Under the output gear of a micro servo runs a thin shaft that steadies it, turns the angle sensor and serves as axle for a loose gear. Heights count from the deck's thrust face. The deck's bore is 1.40 mm across and reaches down to -1.95 mm. The sensor grips a D shaft of 1.2 mm, flat 0.35 mm from the axis, between -4.95 and -3.95 mm. The loose gear, bore 1.40 mm, occupies 0.6 to 3.2 mm and turns at up to 1600 rpm. The output gear's socket starts at 3.3 mm: 1.39 mm round up to 5.2 mm, then a D of 1.19 mm, flat 0.345 mm from the axis, up to 6.65 mm. A push on the output must reach the deck without loading the loose gear; a wheel leaves 1.68 mm of radius at the deck's face. At stall the deck's bore presses with 30 N and the loose gear with 13 N at 2.4 mm. 200,000 a year.

Bending sets the strength. At the mouth of the output's socket the moment is 30 x 4.28 - 13 x 0.9 = 117 N mm. On a 1.38 mm round that is 117 / 0.258 = 450 MPa, so the shaft is hardened 420 stainless at about 52 HRC, which also resists wear in both bores.

The 1.38 mm diameter gives 0.02 mm of play in the deck and in the loose gear. Between the two stands a flange, 2.8 mm across and 0.5 mm thick. It rests on the deck, takes the push, and clears the nearby wheel by 0.28 mm.

Both ends step down to 1.2 mm with a flat 0.35 mm from the axis. The upper one is a press fit in the output's D, so the sensor follows the output without play. The flats lie in one plane, so the upper flat shows how the sensor stands once the lower is out of sight.

Heading the flange from wire wastes no bar; the diameters and flats are ground after hardening.

The model, in FreeCAD:

```python
"""Sensor shaft. Lower journal of the output and axle of gear B. Its flange takes a push on the output to the deck, past gear B.

Its D tips lie in one plane: the upper is pressed into the output gear, the lower turns the potentiometer, which is the angle sensor. Gear B is the loose gear.

The model's z = 0 is the shaft's foot, 5.65 mm below the deck's thrust face. The levels deck_z, sensor_z, spline_top and those worked out from them count from the base of the servo's case."""

import math

import FreeCAD as App
import Part
from FreeCAD import Vector

lead_in = 0.3
end_chamfer = 0.2
wheel_a_face = 0.8
wheel_b_face = 0.8
pinion_b_face = 1.8
wheel_gap = 0.4
run_play = 0.02
end_play = 0.05
spline_top = 30
tap_drill_depth = 5.7
sensor_bore, sensor_z = 1.4, 12  # its reamed bores in the deck and in gear B; its foot
flange_d, flange_t = 2.8, 0.5  # the thrust flange, which runs on the deck
tip_d, tip_flat, foot_l = 1.2, 0.35, 3  # the D tips at both ends; the flat is measured from the axis
socket_depth = 1.9
deck_z = 15.7
deck_t = 1.1
thrust_h = 0.2
deck_top = deck_z + deck_t
gear_a_z = deck_top + thrust_h + end_play
gear_b_z = gear_a_z + wheel_a_face + wheel_gap
flange_z = gear_b_z - end_play - flange_t
output_z = gear_b_z + wheel_b_face + pinion_b_face + 2 * end_play
sensor_l = spline_top - tap_drill_depth - sensor_z
sensor_d = sensor_bore - run_play
drill_point = math.tan(math.radians(90 - 118 / 2))


def turned(profile):
    """The solid of a half section (radius, z) about z."""
    points = [Vector(r, 0, z) for r, z in profile]
    face = Part.Face(Part.makePolygon(points + points[:1]))
    return face.revolve(Vector(0, 0, 0), Vector(0, 0, 1), 360)


def sensor_profile():
    """The outside of the sensor shaft, (radius, z) from its foot to its top."""
    r, tip, flange, c = sensor_d / 2, tip_d / 2, flange_d / 2, end_chamfer
    under, shoulder = flange_z - sensor_z, output_z + socket_depth - sensor_z
    return [(tip - c, 0), (tip, c), (tip, foot_l), (r, foot_l + lead_in), (r, under), (flange, under), (flange, under + flange_t), (r, under + flange_t),
            (r, shoulder), (tip, shoulder + (r - tip) * drill_point), (tip, sensor_l - c), (tip - c, sensor_l)]


sensor_flats = ((0, foot_l), (output_z + socket_depth - sensor_z, sensor_l))

shaft = turned([(0, 0), *sensor_profile(), (0, sensor_l)])
for start, end in sensor_flats:
    shaft = shaft.cut(Part.makeBox(sensor_d, sensor_d, end - start, Vector(tip_flat, -sensor_d / 2, start)))

result = shaft
Part.show(result)
```
